Volume is turned down on a small speaker by a round key that slides straight back through the belly, on its midplane and 11.5 mm above the desk, and works a switch that needs 1.6 N. The belly is a barrel of 34.5 radius at 24.5 up with flanks of radius 60; its hole widens from 7.0 outside to 7.1 inside and ends in a collar 8.9 across, 29.0 ahead of the body's axis, with a slot 1.6 high and 2.0 deep running across it. The switch's plunger rests 22.2 ahead of the axis, already pressed in by 0.5, and has 0.8 left to travel; fingers and room air are all the key meets, and the yearly need is 100,000.

The plunger pushes the key forward all the time, so the key needs a stop, and no spring of its own. A flange of 8.6 rests against the collar's end. Moulded ABS gives the shape in one shot, in its final colour.

The face follows the belly and stands 0.8 proud, equal to the travel, so a full press brings it level. At this height the belly leans by asin(13 / 60) = 12.5°, so a turned key would show. Lugs 1.2 thick on both sides run in the collar's slot and prevent that. They also fit upside down, so assembly must check the face.

The shank has 0.2 of play a side and the same taper as its hole. It is hollow, with walls of about 1.0 and a face of 1.8, to avoid a thick lump that would sink. A stem, 2.4 across at its tip, runs from the face to the plunger. At its root it is 2.6 across, thicker than the face, so a shallow sink can still show there. If the first mouldings show one, the stem must become a cross with ribs 1.0 thick.

The part in CadQuery (millimetres):

```python
"""Minus key, about its own axis: z = 0 lies 11.5 above the desk, y = 0 is the body's axis, and the face looks along -y."""

import math
import cadquery as cq

WALL, RIB = 2.0, 1.2
RIB_DRAFT = 0.6  # on the shank, the hollow and the stem
BELLY_R = 34.5
BELLY_Z = 24.5
FLANK_R = 60.0
KEY_D, KEY_PROUD, KEY_TRAVEL, KEY_PITCH, MODE_Z = 6.6, 0.8, 0.8, 10.0, 21.5
KEY_Z = {"plus": MODE_Z + KEY_PITCH, "mode": MODE_Z, "minus": MODE_Z - KEY_PITCH}
KEY_STOP_Y, KEY_FLANGE, KEY_WALL, KEY_LUG, STEM_D = -29.0, 1.0, 1.1, 1.8, 2.4
SWITCH_HIGH = 5.0
SWITCH_TRAVEL = 1.3
SWITCH_PRELOAD = SWITCH_TRAVEL - KEY_TRAVEL  # takes up the tolerances, and keeps the keys from buzzing
BOARD_T = 1.2
KEY_BOARD_Y = -16.5
KEY_TOP_Y = KEY_BOARD_Y - BOARD_T
STEM_Y = KEY_TOP_Y - SWITCH_HIGH + SWITCH_PRELOAD


def post(y0, y1, d, draft=RIB_DRAFT):
    """A round post or core pin along y: d across at its tip y0, growing toward its root y1."""
    grown = d / 2 + abs(y1 - y0) * math.tan(math.radians(draft))
    plane = cq.Plane(origin=(0, y0, 0), xDir=(1, 0, 1), normal=(0, y1 - y0, 0))
    return cq.Workplane(obj=cq.Solid.makeCone(d / 2, grown, abs(y1 - y0)).moved(plane.location))


def flank(z, inset=0.0):
    """The barrel's radius and height at z."""
    return BELLY_R - FLANK_R + math.sqrt((FLANK_R - inset) ** 2 - (z - BELLY_Z) ** 2), z


def barrel(inset):
    return (
        cq.Workplane(cq.Plane(origin=(0, 0, 0), xDir=(-0.6, 0.8, 0), normal=(0.8, 0.6, 0)))
        .moveTo(*flank(-2, inset))
        .threePointArc(flank(BELLY_Z, inset), flank(60, inset))
        .lineTo(0, 60)
        .lineTo(0, -2)
        .close()
        .revolve(360, (0, 0, 0), (0, 1, 0))
    )


def key_floor(name):
    """Where a round key's hollow ends, behind its face."""
    return WALL - 0.2 - KEY_PROUD - flank(KEY_Z[name])[0]


name = "minus"

back, floor = KEY_STOP_Y + KEY_FLANGE, key_floor(name)

shank = (
    post(-BELLY_R - 2, KEY_STOP_Y, KEY_D - 0.04)
    .intersect(barrel(-KEY_PROUD).translate((0, 0, -KEY_Z[name])))
    .faces("<Y")
    .edges()
    .fillet(0.3)
)
flange = cq.Workplane("XZ", origin=(0, back, 0)).circle(KEY_D / 2 + KEY_FLANGE).extrude(KEY_FLANGE)
lugs = (
    cq.Workplane("XZ", origin=(0, KEY_STOP_Y, 0))
    .rect(KEY_D + 2 * KEY_FLANGE - 0.4, RIB)
    .extrude(KEY_LUG)
)

result = (
    shank.union(flange)
    .union(lugs)
    .cut(post(back, floor, KEY_D - 2 * KEY_WALL + 0.3, -RIB_DRAFT))
    .union(post(STEM_Y, floor, STEM_D))
)
```
